- Forearm and hand of a small humanoid in one: it is fixed to the elbow servo and turns with it.
- It should read as a hand from across a classroom and let a 50 g prop be tied on. It need not grip. Pupils touch it, so nothing at the fingertips may catch or bend out.
- Sizes in mm from the elbow axis, which runs across the arm. The fingertips may reach 95.
- Servo case: 40.5 across the arm, 20 thick, reaching 30 toward the fingers. Pilot holes for 2 mm tapping screws, as (toward the fingers, fore-aft): output face (20.5, ±7), (27.5, 0); opposite face (27.5, ±7).
- The output faces outward on both arms, so it is on opposite sides of the left and right hand.
- The upper arm's bracket has ears 22 wide with round ends, centred on the axis, 25 or more from the case's middle. Opposite the output, a ring 18 in diameter turns with it, 0.9 off the case.
- Servo stall torque 1.67 N m; 2,000 a year.

One blank of 1 mm aluminium 5052-H32 makes forearm, palm and fingers, laser-cut and then bent. A separate moulded hand would add a part and a joint.

Two sides, 40.9 mm apart inside, hold the 40.5 mm case by five screws. Both sides carry all five holes, and each has a thumb, so the piece is symmetric and fits either arm.

Four fingers and three gaps share the 42.9 mm width, about 6.1 mm each. Two bends of 45° curl them forward, and the hand ends 82 mm from the axis. A 3 mm bar joins the fingertips, so no single finger can be bent out or catch a sleeve. The slots start just beyond the knuckle bend, which keeps that bend in one straight piece.

A prop can be tied through the finger slots, the 8 mm hole in the palm or the window above it. The sides begin 12.5 mm from the axis, clear of the turning ring, whose radius is 9 mm.

CAD program (OpenSCAD, mm):

```openscad
// Hand. Lies on its back, with y toward the fingers from the elbow axis.

$fn = 96;
eps = 0.01;

T = 1;
BEND_R = 1;
SETBACK = BEND_R + T;  // from the outside corner of a square bend to its flat
RELIEF = 0.6;  // radius of the notch where a bend ends
CORNER_R = 1;
SCREW_HOLE = 2.2;
CENTRE_HOLE = 8;
SERVO_H = 40.5;
ROW_2 = 20.5;
ROW_3 = 27.5;
ROW_HALF = 7;
FIT = 0.4;

function pair(row) = [[row, -ROW_HALF], [row, ROW_HALF]];

DRIVE_HOLES = concat(pair(ROW_2), [[ROW_3, 0]]);
FLANGE_HOLES = concat(DRIVE_HOLES, pair(ROW_3));  // serves either face of a servo
CHANNEL = SERVO_H + FIT + 2 * T;  // outside width of all that is screwed across a servo
PALM_BACK = 11.5;
PALM_START = 27.5;
KNUCKLE = 67.5;
FINGER_L = 20.5;
FINGER_ANGLE = 45;
FINGERTIP_L = 8.5;
FINGERTIP_BAR = 3;
KNUCKLE_BAR = 2;  // the slots between the fingers start clear of the knuckle bend
FINGERS = 4;
PALM_HOLE_AT = 60.5;
PALM_WINDOW = [33, 44.5, 53];  // sill, eaves, ridge
PALM_WINDOW_W = 17;
WRIST = 12.5;
HAND_FRONT = 10;
HAND_SIDE_END = 50;
THUMB_ROOT = 44;
THUMB_TIP = 63;
THUMB_W = 8;

x = CHANNEL / 2 - SETBACK;
depth = PALM_BACK + HAND_FRONT;
finger = CHANNEL / (2 * FINGERS - 1);
step = setback(FINGER_ANGLE);
fingers = [for (k = [0 : FINGERS - 1]) -CHANNEL / 2 + 2 * k * finger];  // left edge of each
sill = PALM_WINDOW[0];
eaves = PALM_WINDOW[1];
ridge = PALM_WINDOW[2];
notch = HAND_SIDE_END + 2 * RELIEF;

function setback(angle) = SETBACK * tan(angle / 2);

function bend_arc(r, angle, n = 24) =
    [for (i = [0 : n]) [r * sin(angle * i / n), SETBACK - r * cos(angle * i / n)]];

// Section of a bend that starts at the origin, runs along +x and folds toward +y.
// It reaches into the flats at both ends by eps.
module bend(angle) {
    outer = bend_arc(SETBACK, angle);
    inner = bend_arc(BEND_R, angle);
    last = len(outer) - 1;
    ahead = eps * [cos(angle), sin(angle)];
    polygon(concat(
        [[-eps, 0]], outer, [outer[last] + ahead, inner[last] + ahead],
        [for (i = [last : -1 : 0]) inner[i]], [[-eps, T]]
    ));
}

// Points of the arc that rounds corner p between its neighbours a and b.
function fillet(a, p, b, r, n = 24) =
    let (
        u = (a - p) / norm(a - p),
        v = (b - p) / norm(b - p),
        half = acos(u * v) / 2,
        centre = p + (u + v) / norm(u + v) * r / sin(half),
        from = p + u * r / tan(half) - centre,
        start = atan2(from[1], from[0]),
        sweep = sign(u[1] * v[0] - u[0] * v[1]) * (180 - 2 * half)
    )
    [for (i = [0 : n]) centre + r * [cos(start + sweep * i / n), sin(start + sweep * i / n)]];

function xy(c) = [c[0], c[1]];

// A face through corners [x, y] or [x, y, radius].
module outline(corners) {
    n = len(corners);
    polygon([
        for (i = [0 : n - 1])
            let (c = corners[i])
            each len(c) == 3
                ? fillet(xy(corners[(i + n - 1) % n]), xy(c), xy(corners[(i + 1) % n]), c[2])
                : [c]
    ]);
}

// The corners of an outline that is symmetric about x = 0, from those of its +x half.
function both_sides(half) = concat(half, [
    for (i = [len(half) - 1 : -1 : 0])
        let (c = half[i])
        if (c[0] != 0) [for (j = [0 : len(c) - 1]) j == 0 ? -c[j] : c[j]]
]);

module holes(places, diameter = SCREW_HOLE) {
    for (p = places) translate(p) circle(d = diameter);
}

// The gaps between the fingers, from y on.
module slots(y, length) {
    for (k = [0 : FINGERS - 2])
        translate([fingers[k] + finger, y]) square([finger, length]);
}

module palm() {
    linear_extrude(T) difference() {
        outline(both_sides([
            [x, PALM_START], [x, notch], [CHANNEL / 2, notch, RELIEF], [CHANNEL / 2, KNUCKLE - step]
        ]));
        holes([for (s = [-1, 1]) [s * x, HAND_SIDE_END + RELIEF]], 2 * RELIEF);
        holes([[0, PALM_HOLE_AT]], CENTRE_HOLE);
        outline(both_sides([[PALM_WINDOW_W / 2, sill], [PALM_WINDOW_W / 2, eaves], [0, ridge]]));
    }
}

module side() {
    translate([x, HAND_SIDE_END, 0]) rotate([90, 0, 0])
        linear_extrude(HAND_SIDE_END - PALM_START) bend(90);
    translate([CHANNEL / 2 - T, 0, 0]) rotate([90, 0, 90]) linear_extrude(T) difference() {
        union() {
            outline([
                [WRIST, SETBACK, CORNER_R],
                [WRIST, depth, 2 * CORNER_R],
                [THUMB_TIP - THUMB_W / 2, depth],
                [THUMB_TIP - THUMB_W / 2, depth - THUMB_W],
                [THUMB_ROOT, depth - THUMB_W, RELIEF],
                [HAND_SIDE_END, 2 * SETBACK, CORNER_R],
                [HAND_SIDE_END, SETBACK]
            ]);
            translate([THUMB_TIP - THUMB_W / 2, depth - THUMB_W / 2]) circle(d = THUMB_W);
        }
        holes([for (h = FLANGE_HOLES) [h[0], PALM_BACK + h[1]]]);
    }
}

// The fingers up to their second bend; y counts from the outside corner of the knuckle.
module middle() {
    linear_extrude(T) difference() {
        outline(both_sides([[CHANNEL / 2, step], [CHANNEL / 2, FINGER_L - step]]));
        slots(KNUCKLE_BAR, FINGER_L);
    }
    for (x0 = fingers)
        translate([x0, FINGER_L - step, 0]) rotate([90, 0, 90])
            linear_extrude(finger) bend(FINGER_ANGLE);
}

// The fingertips, joined by a bar; y counts from the outside corner of their bend.
module tips() {
    linear_extrude(T) difference() {
        outline(both_sides([[CHANNEL / 2, step], [CHANNEL / 2, FINGERTIP_L, CORNER_R]]));
        slots(-FINGERTIP_BAR, FINGERTIP_L);
    }
}

union() {
    palm();
    for (s = [0, 1]) mirror([s, 0, 0]) side();
    translate([-CHANNEL / 2, KNUCKLE - step, 0]) rotate([90, 0, 90])
        linear_extrude(CHANNEL) bend(FINGER_ANGLE);
    translate([0, KNUCKLE, 0]) rotate([FINGER_ANGLE, 0, 0]) {
        middle();
        translate([0, FINGER_L, 0]) rotate([FINGER_ANGLE, 0, 0]) tips();
    }
}
```
